- Carries the power board in the base of a desktop robot arm, and lets a user take the board out from below to change its fuse.
- Datum: the arm's turning axis is x = y = 0, y points to the back, and z = 0 is the bench.
- Board: 84 x 50 x 1.6 mm, with 3.2 mm holes at x ±38, y 42 and 84. Its underside is at z 9.4, on loose 6 mm spacers.
- Shell: four bosses with M3 brass inserts at x ±56, y 63 and 87; their faces are at z 3.42.
- Opening in the base plate: from y 36.1, 90.8 mm wide; from y 57.6, 122.8 mm wide. The shell's wall closes it at y 95.
- Nothing may stand below z = 0.
- Load: the board's weight and the pull of its plugs. Dry indoor use.
- 200 a year.

The tray fills the opening in the base plate, so I cut it from 3.42 mm 5052 sheet. That thickness runs from the bench to the boss faces. A laser cuts the outline without a tool, and the holes are drilled afterwards.

The outline follows the opening with 0.4 mm of play: 90 mm wide in front and 122 mm across the ears, which reach the four bosses. The ear holes are countersunk from below to 6.8 mm, so the M3 heads lie flush and the base stands flat.

The board's four holes are tapped M3 in the sheet. An M3x10 screw passes 1.6 mm of board and 6 mm of spacer, then holds in 2.4 mm of thread. Its tip stays 1 mm above the bench.

Three 15 x 30 mm openings under the board are finger holes for handling the tray. It is anodised with the threads masked.

CAD program (CadQuery, mm):

```python
"""Board tray."""

import cadquery as cq

SIDES = (-1, 1)
PLATE_T = 3.42
WALL, PLAY = 2, 0.4  # the shell's wall, and the gap round the tray
CLEAR = {2: 2.4, 2.5: 2.9, 3: 3.4, 4: 4.5, 6: 6.6}
SINK = {2: 4.5, 2.5: 5.7, 3: 6.8, 4: 9}  # ISO 10642 heads
FOOT_BACK = 97
TRAY_HALF, TRAY_FRONT, TRAY_EAR, TRAY_EAR_FRONT = 45, 36.5, 61, 58
TRAY_SCREWS = [(s * 56, y) for s in SIDES for y in (63, 87)]
BOARD_Y = 63
BOARD_HOLES = [(s * 38, t * 21) for s in SIDES for t in SIDES]


def mirrored(half):
    """The points of a symmetric outline from those with x > 0."""
    return [*half, *[(-x, y) for x, y in reversed(half)]]


BOARD_POSTS = [(x, BOARD_Y + y) for x, y in BOARD_HOLES]
TRAY_BACK = FOOT_BACK - WALL - PLAY

plate = (
    cq.Workplane("XY")
    .polyline(
        mirrored(
            [
                (TRAY_HALF, TRAY_FRONT),
                (TRAY_HALF, TRAY_EAR_FRONT),
                (TRAY_EAR, TRAY_EAR_FRONT),
                (TRAY_EAR, TRAY_BACK),
            ]
        )
    )
    .close()
    .extrude(PLATE_T)
    .edges("|Z and (not >Y)")
    .fillet(4)
    .edges("|Z and >Y")
    .fillet(1)
)

# finger holes
finger_holes = (
    cq.Workplane("XY")
    .center(0, BOARD_Y)
    .rarray(20, 1, 3, 1)
    .rect(15, 30)
    .extrude(PLATE_T)
    .edges("|Z")
    .fillet(5)
)
plate = plate.cut(finger_holes)

# board posts, drilled from the top
plate = (
    plate.copyWorkplane(cq.Workplane("XY", origin=(0, 0, PLATE_T)))
    .pushPoints(BOARD_POSTS)
    .hole(3)
)

# tray screws, countersunk from below
underside = cq.Plane(origin=(0, 0, 0), xDir=(-1, 0, 0), normal=(0, 0, -1))
plate = (
    plate.copyWorkplane(cq.Workplane(underside))
    .pushPoints(TRAY_SCREWS)
    .cskHole(CLEAR[3], SINK[3], 90)
)

result = plate
```
